- The moving half of a folding drone arm's hinge. It joins the arm tube to the hinge on the body.
- Datum: abutment face z = 0, tube toward -z; mm.
- Hinge pin: 3 diameter, 20 long, across the arm at x = 10.5, z = 0. The fixed half has an 8 thick tongue on it. The arm folds 112°.
- Open, the two faces abut. A locking sleeve of 32.1 bore slides along the arm over this half and screws onto the fixed one. Its lip, of 28.4 bore, bears on the shoulder at z = -14, draws the faces together and so carries the bending.
- Carbon tube with a glass inner ply, 28 outside and 26 inside, starts at z = -14. A 3 mm dowel at z = -27 clocks it, always from above.
- The same piece serves all four arms. Two have upright pins; on the other two the pin leans 28°.
- A wire bundle passes through, beside the pin.
- Load: 40 N of lift 289 from the face. Rain.
- 32,000 a year.

At 32,000 a year a die casting in A380 pays, with the round seats turned and the pin holes reamed afterwards.

The head is 31.9 mm across, a sliding fit in the sleeve. Its fork leaves 8.4 mm for the 8 mm tongue, 0.2 mm of play a side, and grips the pin in 2.98 mm holes. Behind the pin the face slopes away at 56°; with a matching slope on the other half that gives the 112° fold.

A 25.8 mm spigot enters the tube for 36 mm and leaves 0.1 mm all round for adhesive. It is cored from the end, which saves weight and opens the way for the wires. At its root the lift gives about 40 × 275/880 = 13 MPa. The tube's glass ply and the adhesive keep the aluminium from the carbon; the adhesive must cover the tube's cut end too. The spigot is masked when the rest is painted, because a bond on paint holds no better than the paint.

Dowel holes are reamed in four directions, so that one of them points upward on whichever arm the piece is used.

The part in build123d (millimetres):

```python
"""Knuckle. Built with its spigot toward -z."""

import math
from build123d import *

ARMS = {  # the left arms: rotor, heading from +x, hinge to rotor, lean of the hinge pin
    "front": dict(rotor=(360, -317), heading=-31.5, reach=289, lean=0),
    "rear": dict(rotor=(318, 268), heading=33, reach=245, lean=28),  # it rises over the front arm as it folds
}
KNUCKLE_DOWEL = 27
TUBE_D = 28
FOLD = 112
PIN_X = 10.5
PIN_SEAT = 2.98
PIN_L = 20
LUG_R, LUG_DEPTH, TONGUE_HALF, LUG_PLAY = 4.5, 7.2, 4, 0.2
HINGE_R = 15.95
KNUCKLE_L = 14
KNUCKLE_CORE = 10
KNUCKLE = [(12.4, -50), (12.9, -49), (12.9, -KNUCKLE_L), (15.6, -KNUCKLE_L), (HINGE_R, -13.6), (HINGE_R, 5)]
ADD, CUT, KEEP = Mode.ADD, Mode.SUBTRACT, Mode.INTERSECT
X = Vector(1, 0, 0)
Z = Vector(0, 0, 1)


def sin(degrees):
    return math.sin(math.radians(degrees))


def cos(degrees):
    return math.cos(math.radians(degrees))


def tan(degrees):
    return math.tan(math.radians(degrees))


def outline(corners, inset=0):
    """A closed wire through corners (x, y) or (x, y, radius), moved inward by inset."""
    points = [Vector(*c[:2]) for c in corners]
    hand = math.copysign(1, sum(a.cross(b).Z for a, b in zip(points, points[1:] + points[:1])))
    turns = []
    for k, corner in enumerate(corners):
        into, out = (points[k] - points[k - 1]).normalized(), (points[(k + 1) % len(points)] - points[k]).normalized()
        mitre = Z.cross(into + out) / (1 + into.dot(out))
        tip, side = points[k] + mitre * inset * hand, math.copysign(1, into.cross(out).Z)
        if len(corner) > 2 and corner[2]:
            radius = max(corner[2] - inset * side * hand, 0.3)
            centre = tip + mitre * radius * side
            turns.append([centre - way * radius * side for way in (Z.cross(into), mitre.normalized(), Z.cross(out))])
        else:
            turns.append([tip])
    edges = []
    for turn, following in zip(turns, turns[1:] + turns[:1]):
        edges += [Edge.make_three_point_arc(*turn)] if len(turn) > 1 else []
        edges.append(Edge.make_line(turn[-1], following[0]))
    return Wire(edges)


def rect(x0, x1, y0, y1, radius=0):
    return [(x0, y0, radius), (x1, y0, radius), (x1, y1, radius), (x0, y1, radius)]


def drafted(corners, z0, z1, draft=1, inset=0, edge=0, plane=Plane.XY):
    """The outline drawn from z0 to z1, narrowing by the draft, its far edge rounded."""
    ends = [Pos(0, 0, z) * outline(corners, inset + abs(z - z0) * tan(draft)) for z in (z0, z1)]
    solid = Solid.make_loft(ends, ruled=True) if draft else Solid.extrude(Face(ends[0]), Z * (z1 - z0))
    if edge:
        solid = solid.fillet(edge, solid.edges().group_by(Axis.Z)[-1 if z1 > z0 else 0])
    return plane.location * solid


def prism(corners, z0, z1, draft=1, mode=ADD, **more):
    add(drafted(corners, z0, z1, draft, **more), mode=mode)


def prisms(outlines, z0, z1, draft=1, mode=ADD, **more):
    add([drafted(corners, z0, z1, draft, **more) for corners in outlines], mode=mode)


def peg(at, d, z0, z1, draft=0, plane=Plane.XY):
    """A round from z0 to z1, d across at z0, narrowing by the draft."""
    seat, height = Plane((*at, z0), x_dir=X, z_dir=Z * (z1 - z0)), abs(z1 - z0)
    solid = Solid.make_cone(d / 2, d / 2 - height * tan(draft), height, seat) if draft else Solid.make_cylinder(d / 2, height, seat)
    return plane.location * solid


def holes(points, d, z0, z1, draft=0, plane=Plane.XY):
    add([peg(at, d, z0, z1, draft, plane) for at in points], mode=CUT)


def turned(profile, mode=ADD, plane=Plane.XY):
    """A closed profile of corners (radius, z), revolved about the plane's normal."""
    revolve(plane.location * Plane.XZ.location * Face(outline(profile)), Axis(plane.origin, plane.z_dir), mode=mode)


def to_axis(contour):
    return [(0, contour[0][1]), *contour, (0, contour[-1][1])]


def facing(at, way):
    """The plane of a seat at a point, with its x level."""
    way = Vector(way)
    return Plane(at, x_dir=X if abs(way.Z) > 0.9 else Z.cross(way), z_dir=way)


FRONT = Plane.XZ
STUB_CLOCKS = [Vector(sin(arm["lean"]), side * cos(arm["lean"])) for arm in ARMS.values() for side in (1, -1)]  # the directions that point upward on the four arms


def hinge_half(contour, slots, depth):
    """A round body below its abutment face, sloped behind the pin to fold, with lugs between the slots."""
    prism([(-20, contour[0][1]), (22, contour[0][1]), (22, -(22 - PIN_X) * tan(FOLD / 2)), (PIN_X, 0), (-20, 0)], -20, 20, 0, plane=FRONT)
    lean = 0.15
    prism([(PIN_X - LUG_R - lean, -9), (PIN_X + LUG_R + lean, -9), (PIN_X + LUG_R - lean / 2, LUG_R, 4.4), (PIN_X - LUG_R + lean / 2, LUG_R, 4.4)], -20, 20, 0, plane=FRONT)
    turned(to_axis(contour), KEEP)
    gaps, widen = [rect(3, 24, *slot) for slot in slots], -6 * tan(0.7)
    prisms(gaps, 6, -LUG_DEPTH, 0.7, CUT, inset=widen)
    for gap in [rect(-20, PIN_X - LUG_R - 0.6, -20, 20), *gaps]:
        add(drafted(gap, 6, -depth, 0.7, inset=widen) & peg((0, 0), 27.4, 1, -depth, 1.5), mode=CUT)


cast = False

fork = TONGUE_HALF + LUG_PLAY
raw = [(13.2, -50.5), (13.8, -14.5), (16.7, -14.5), (16.3, 5)]
with BuildPart() as part:
    hinge_half(raw if cast else KNUCKLE, [(-fork, fork), (PIN_L / 2, 20), (-20, -PIN_L / 2)], KNUCKLE_CORE)
    holes([(0, 0)], 23, -51, -KNUCKLE_CORE, 1.2)
    if not cast:
        holes([(PIN_X, 0)], PIN_SEAT, -12, 12, plane=FRONT)
        for way in STUB_CLOCKS:
            holes([(0, 0)], PIN_SEAT, 0, TUBE_D, plane=facing((0, 0, -KNUCKLE_DOWEL), way))

result = part.part
```
